We need the driven pivot of a tilting sewer camera. It carries the worm wheel outside its bearing and turns the camera inside. Measure z outward from the floor of the seat in the camera housing.

- Seat: 15 across, 4 deep, with 5.8 of aluminium behind. An O-ring, 13 x 1, seals in its corner.
- X-ring on a 15 shaft from z 5.5 to 8.5.
- 6802 bearing, 15 x 24 x 5, outer face at z 13.5; its inner ring is about 17.9 across.
- Wheel: 22 bore, 5 wide, middle at z 16.5, on a tolerance ring 20 x 22 x 5 that slips at 1.8 N m. The wheel is pushed on from the camera's side.
- Angle sensor: face at z 21.5. It reads a 4 x 3 disc magnet about 2 away, which must turn with the camera.

The pivot goes in from outside. Sewage reaches its inner part. Yearly need: 120.

All of the 1.8 N m must reach the camera without slip, so two 2 mm dowels, 4.6 from the axis, drive it: 1,800 / 9.2 = 196 N each, or 62 MPa in shear. Two M2 screws only hold the hub in.

Journal and wheel seat are one turned piece of 316 stainless, so they run true to each other. The journal is 14.98 across, with a cone at its end that passes the X-ring and squeezes the O-ring. A 17.5 shoulder, 0.5 long, touches the bearing's inner ring alone and keeps the 20 mm wheel seat off the outer one. A 24 flange, 0.8 thick, stops the wheel from moving outward.

The outer end has a 14 mm recess, 2.3 deep, that sinks the screw heads. In its middle a 4.1 pocket holds the magnet, whose face stands at z 19.5, 2 from the sensor. Because it sits on the hub, the reading stays right after the clutch slips.

CAD program (CadQuery, mm):

```python
"""Clutch hub. The left journal, in one with the seat of the tilt wheel and the angle magnet; two dowels drive the camera. z = 0 is its end in the camera housing."""

import cadquery as cq

CLEARANCE = {2: 2.2, 2.5: 2.9, 3: 3.4, 4: 4.5, 5: 5.5, 6: 6.6}
TILT_BEARING = (15, 24, 5)
CHEEK_FLOOR = 34.5
TRUNNION_IN = 21
TRUNNION_FLANGE = (17.5, 1.5)
TRUNNION_SCREW_R = 4.6
TRUNNION_CONE = (1.1, 1.9)
TILT_DOWEL, HUB_RECESS = (2, 6), (14, 1.5)
WHEEL_T = 5
CLUTCH_RING = (20, 22, 5)
CLUTCH_FLANGE = (24, 0.8)
MINI_MOTOR = (12, 10, 28)
MINI_SEAT = 2
TILT_MAGNET = (4, 3)
SIDES = (1, -1)
MOTOR_FLOOR = MINI_MOTOR[1] / 2 - MINI_SEAT

TRUNNION_SCREWS = [(0, s * TRUNNION_SCREW_R) for s in SIDES]
TILT_DOWELS = [(s * TRUNNION_SCREW_R, 0) for s in SIDES]


def journal():
    """Section corners of a tilt journal. Its cone leads it through the X-ring, and squeezes an O-ring into the corner of the camera's seat."""
    r, (fall, run), neck = TILT_BEARING[0] / 2 - 0.01, TRUNNION_CONE, CHEEK_FLOOR - TRUNNION_IN
    return [(0, 0), (r - fall, 0), (r, run), (r, neck), (TRUNNION_FLANGE[0] / 2, neck)]


r, middle = CLUTCH_RING[0] / 2, CHEEK_FLOOR + MOTOR_FLOOR - TRUNNION_IN
low, high, flange = middle - WHEEL_T / 2, middle + WHEEL_T / 2, CLUTCH_FLANGE[0] / 2
top, recess, floor, magnet = high + CLUTCH_FLANGE[1], HUB_RECESS[0] / 2, high - HUB_RECESS[1], (TILT_MAGNET[0] + 0.1) / 2

result = (
    cq.Workplane("XZ")
    .polyline([*journal(), (TRUNNION_FLANGE[0] / 2, low), (r - 0.3, low), (r, low + 0.3), (r, high), (flange, high), (flange, top), (recess, top), (recess, floor),
               (magnet, floor), (magnet, middle), (0, middle)])
    .close()
    .revolve(360, (0, 0, 0), (0, 1, 0))
    .copyWorkplane(cq.Workplane("XY", origin=(0, 0, floor)))
    .pushPoints(TRUNNION_SCREWS)
    .hole(CLEARANCE[2], floor)
    .copyWorkplane(cq.Workplane("XY"))
    .pushPoints(TILT_DOWELS)
    .circle(TILT_DOWEL[0] / 2)
    .cutBlind(TILT_DOWEL[1] / 2 + 0.5)
)
```
